- Closes the right side of an engraving machine's cabinet below the side window, and carries that window. 60 a year.
- Datum: the bench (z 0) and the cabinet's right face (depth 0, counted inward).
- It stands between two 25 mm square posts with 740 mm between them. Their slots, on the centreline 12.5 mm deep, take the heads of M6 button screws behind 2 mm lips. Key holes 5.5 mm wide in the posts, at z 47.5 and 72.5, let a key reach these screws.
- Window: 4 mm sheet in a rubber channel 6.4 mm wide and 7.2 mm deep, its middle 12.5 mm deep; clear view from z 85 up.
- Skirt: a 2 mm sheet from z 10 to 56 on the inner side, with three M4 screws at z 47.5.
- Part of the moving bridge passes on the inside, 32 mm from the datum face. Nothing may touch it, screw heads included.
- Load: the window, about 2.5 kg.

Its height comes from what it must close, not from strength. It has to reach from the window at z 85 down past the skirt's screws at z 47.5. The 25 x 50 size of the 25 series, in 6063-T6, spans z 35 to 85 in one piece.

The bar is 25 mm thick, flush with the posts. That leaves 32 - 25 = 7 mm to the moving bridge. The skirt and its button heads take about 4 mm of this, so nearly 3 mm stay free.

Only two slots are open: one on top for the window's channel, and one on the inner side, 12.5 mm above the lower edge, for the skirt's nuts. The outside is closed.

The piece is sawn to 740 mm. Each end has two M6 threads, 25 mm apart and 17 mm deep, tapped into the profile's cores. Two screws an end keep the sill from twisting under a push on the window.

CAD program (build123d, mm):

```python
"""Side sill. Here z runs along the bar from its front end, x points inward and y up;
x 0, y 0 lies 12.5 mm deep and 60 mm above the bench."""

from build123d import *

Z = Vector(0, 0, 1)
ORIGIN = (0, 0, 0)
PITCH = {3: 0.5, 4: 0.7, 5: 0.8, 6: 1.0}
DEPTH = 790
BAR = 25                                    # 25 series profile, slot 6
HALF = BAR / 2
SLOT_W, SLOT_LIP, SLOT_ROOM, SLOT_DEPTH = 6.4, 2, 13, 7.2
CORE = 5
END_TAP = 17
SIDE = DEPTH - 2 * BAR
ON_BASE = (Align.CENTER, Align.CENTER, Align.MIN)
hole_table = []                             # every machined hole of this piece


def frame(at=ORIGIN, up=Z, across=None):
    """A place with its z along up and its x along across."""
    return Location(Plane(origin=at, x_dir=across, z_dir=up))


def on(z, points):
    return [(x, y, z) for x, y in points]


def boss(points, way, d, length, mode=Mode.ADD):
    with Locations(*[frame(p, way) for p in points]):
        Cylinder(d / 2, length, align=ON_BASE, mode=mode)


def pierce(points, way, d, depth):
    boss(points, way, d, depth, Mode.SUBTRACT)


def hole(kind, points, way, d, depth, **more):
    pierce(points, way, d, depth)
    hole_table.extend(dict(kind=kind, at=Vector(p), way=way, d=d, depth=depth, **more) for p in points)


def tap(points, way, m, depth, end="blind", pitch=None):
    """A thread that ends "blind", goes "through", or is cut in an extruded "port"."""
    pitch = pitch or PITCH[m]
    hole("tap", points, way, m, depth, end=end, pitch=pitch)
    if end == "blind":
        pierce(points, way, m - pitch, depth + 3 * pitch)


def outline(points, radius=0):
    """A face through corners (x, y) or (x, y, radius)."""
    if sum(a[0] * b[1] - a[1] * b[0] for a, b in zip(points, points[1:] + points[:1])) < 0:
        points = points[::-1]
    corners = [(Vector(p[0], p[1]), p[2] if len(p) > 2 else radius) for p in points]
    with BuildSketch(mode=Mode.PRIVATE) as sketch:
        Polygon(*[c for c, _ in corners], align=None)
        for size in sorted({r for _, r in corners if r}):
            fillet([v for v in sketch.vertices() if any(r == size and (Vector(v) - c).length < 1e-6 for c, r in corners)], size)
    return sketch.sketch


def mirrored(half):
    """The corners of a section that is symmetric about x = 0."""
    return half + [(-p[0], *p[1:]) for p in reversed(half)]


def slot_room():
    """The hollow behind the +y face of the 25 series profile."""
    return outline(mirrored([(SLOT_ROOM / 2, HALF - SLOT_LIP), (SLOT_ROOM / 2, HALF - 4), (3.3, HALF - SLOT_DEPTH)]))


def sill_section():
    """25 x 50; the slot for the pane opens to +y, the one for the skirt to +x."""
    room = slot_room()
    with BuildSketch() as section:
        RectangleRounded(BAR, 2 * BAR, 2)
        with Locations((0, -HALF), (0, HALF)):
            Circle(CORE / 2, mode=Mode.SUBTRACT)
            for side in range(4):
                add(room, rotation=90 * side, mode=Mode.SUBTRACT)
        Rectangle(BAR - 4, 8, mode=Mode.SUBTRACT)
        with Locations((0, BAR - SLOT_LIP / 2)):
            Rectangle(SLOT_W, SLOT_LIP, mode=Mode.SUBTRACT)
        with Locations((HALF - SLOT_LIP / 2, -HALF)):
            Rectangle(SLOT_LIP, SLOT_W, mode=Mode.SUBTRACT)
        with GridLocations(BAR, BAR, 2, 2):
            Rectangle(0.8, 0.8, rotation=45, mode=Mode.SUBTRACT)
    return section.sketch


def tap_ends(ports, z0, z1, m, depth):
    tap(on(z0, ports), Z, m, depth, "port")
    tap(on(z1, ports), -Z, m, depth, "port")


with BuildPart() as p:
    extrude(sill_section(), SIDE)
    tap_ends([(0, -HALF), (0, HALF)], 0, SIDE, 6, END_TAP)

result = p.part
```
